- Job: keep the upright cooling ducts in a transformer's coils open. The sticks stand in rings, and the next layer is wound over them.
- Every duct is 16 mm deep. The sticks stand 49 to 65 mm apart round the ring, except beside a lead.
- Each duct is 850 mm high, open at both ends. Support blocks for the coil reach 8 mm into one of the ducts from each end.
- Load: the inward pull of the sheet or strip wound over them, and the radial force on the windings in a short circuit. No end load.
- Air rises by its own buoyancy alone, so the sticks should block little of the duct.
- They touch insulated aluminium sheet 1 mm thick, which must not be cut.
- Heat: the hottest turn can near 210 °C in an overload. The sticks lie between live windings.
- Quantity: 291 per transformer, 29,100 a year.

With 29,100 sticks a year, each should need no more than a saw cut. So the shape is in the stock: a pultruded glass-fibre profile, which insulates and has its fibres along the stick. Its resin must be of thermal class 220, as the hottest turn can near 210 °C. A general-purpose polyester profile softens well below that, and must not be used.

The section is a dogbone, 16 mm across the duct. Its two heads are 10 mm wide, so that the stick stands firmly while the next layer is wound over it. Between them the waist is 5 mm wide. That takes the section from 160 mm² for a plain bar to 123 mm², and leaves the difference to the air.

Bevels of 1.5 mm on the heads keep sharp corners off the thin sheet. A flat 7 mm wide remains to bear on the winding.

The length is 830 mm, 10 mm short of the duct at each end. It therefore clears the support blocks, which reach in 8 mm, by 2 mm.

The part in build123d (millimetres):

```python
"""Duct stick."""

from build123d import *

COIL_H = 850
DUCT = 16
STICK_W, STICK_WAIST, STICK_HEAD, STICK_BEVEL, STICK_SHORT = 10, 5, 4, 1.5, 10
STICK_L = COIL_H - 2 * STICK_SHORT


def outline(points):
    """A face through the points, looking up."""
    turn = sum(a[0] * b[1] - a[1] * b[0] for a, b in zip(points, [*points[1:], points[0]]))
    return Face(Wire.make_polygon(points if turn > 0 else points[::-1]))


def stick_outline():
    """The dogbone section: x runs across the duct."""
    x, y = DUCT / 2, STICK_W / 2
    quarter = [(x, y - STICK_BEVEL), (x - STICK_BEVEL, y), (x - STICK_HEAD, y), (x - STICK_HEAD - STICK_BEVEL, STICK_WAIST / 2)]
    half = quarter + [(-u, v) for u, v in quarter[::-1]]
    return half + [(-u, -v) for u, v in half]


section = outline(stick_outline())
height = STICK_L

with BuildPart() as part:
    extrude(section, height)

result = part.part
```
